Our palletizing robot ends in a hollow aluminium flange. This part closes it and gives the standard tool face, ISO 9409-1-50-4-M6: four M6 on a 50 mm circle, a 31.5 H7 register, and a 6 H7 pin hole on the same circle, midway between two threads.

z = 0 is the tool face; angles are from that pin hole.
- The flange has an 88 mm bore with a flat seat at z = −9. Inside 68 mm diameter the seat is open.
- In the seat are six M4 threads, 9 mm deep, on a 77 mm circle at 0, 60, 120 degrees and so on.
- A 4 mm pin stands 5 mm out of the seat on that circle, 30 degrees clockwise.

Tools may weigh 20 kg with their load, and bend the face with 70 N m. Nothing may stand above z = 0. Twenty a year.

The tool is located by a register and a pin, so those two must be true to each other. I turn a disc from 6061-T6 and cut the register and both hole patterns on the mill, then anodise it with the register and the 6 mm pin hole plugged. A film of 0.01 mm would narrow them by about as much, and H7 allows the pin hole only 0.012 mm.

It is 87.9 mm across, a 0.1 mm slip fit in the flange, and 9 mm thick, from the seat to the tool face. That gives the M6 threads one and a half diameters in aluminium. The register is 5 mm deep with a chamfered mouth, and leaves a 4 mm floor. The M6 threads and the pin hole run right through, so the tool must close them.

Six M4 cap screws hold it. At 70 N m the most loaded one takes about 4 x 70 / (6 x 0.077) = 606 N, or 69 MPa. Counterbores 8 mm wide and 4.5 deep sink their heads below the tool face. A blind 4 mm hole, 6 deep, takes the flange's pin, so the plate goes on only one way round.

The model, in FreeCAD:

```python
"""Tool plate. z = 0 is the tool face. Angles here count from +X, so the ISO pin hole lies at 90 degrees."""

import math
import FreeCAD as App
import Part
from FreeCAD import Vector

CLEAR = {2.5: 2.9, 3: 3.4, 4: 4.5, 5: 5.5, 6: 6.6, 8: 9, 10: 11}
LEAD = 0.5
CAST_SLIP = 0.1
PLATE_D = 88
PLATE_T = 9
PLATE_PCD = 77
PLATE_SINK = (8, 4.5)
ISO_PCD = 50
ISO_RECESS = 31.5
ISO_DEPTH = 5
ISO_PIN = 6
ISO_ANGLES, PLATE_ANGLES = (45, 135, 225, 315), range(30, 360, 60)
PLATE_PIN, PLATE_PIN_ANGLE, PLATE_PIN_DEPTH = (4, 10), 60, 6  # clocks the plate to the flange

DOWN = Vector(0, 0, -1)


def around(diameter, angles):
    return [Vector(diameter / 2 * math.cos(math.radians(a)), diameter / 2 * math.sin(math.radians(a)), 0) for a in angles]


PLATE_PIN_AT = around(PLATE_PCD, [PLATE_PIN_ANGLE])[0] + Vector(0, 0, -PLATE_T)

plate = Part.makeCylinder((PLATE_D - CAST_SLIP) / 2, PLATE_T, Vector(0, 0, -PLATE_T))
plate = plate.makeChamfer(LEAD, [e for e in plate.Edges if isinstance(e.Curve, Part.Circle)])

plate = plate.cut(Part.makeCylinder(ISO_RECESS / 2, ISO_DEPTH, Vector(0, 0, 0), DOWN))
recess_rim = [
    e for e in plate.Edges
    if isinstance(e.Curve, Part.Circle)
    and abs(e.Curve.Radius - ISO_RECESS / 2) < 1e-4
    and abs(e.Curve.Center.z) < 1e-4
]
plate = plate.makeChamfer(LEAD, recess_rim)

holes = []
for p in around(PLATE_PCD, PLATE_ANGLES):
    holes.append(Part.makeCylinder(CLEAR[4] / 2, PLATE_T, p, DOWN))
    holes.append(Part.makeCylinder(PLATE_SINK[0] / 2, PLATE_SINK[1], p, DOWN))
for p in around(ISO_PCD, ISO_ANGLES):
    holes.append(Part.makeCylinder(3, PLATE_T, p, DOWN))
holes.append(Part.makeCylinder(ISO_PIN / 2, PLATE_T, Vector(0, ISO_PCD / 2, 0), DOWN))
holes.append(Part.makeCylinder(PLATE_PIN[0] / 2, PLATE_PIN_DEPTH, PLATE_PIN_AT))
for hole in holes:
    plate = plate.cut(hole)

result = plate.removeSplitter()
Part.show(result)
```
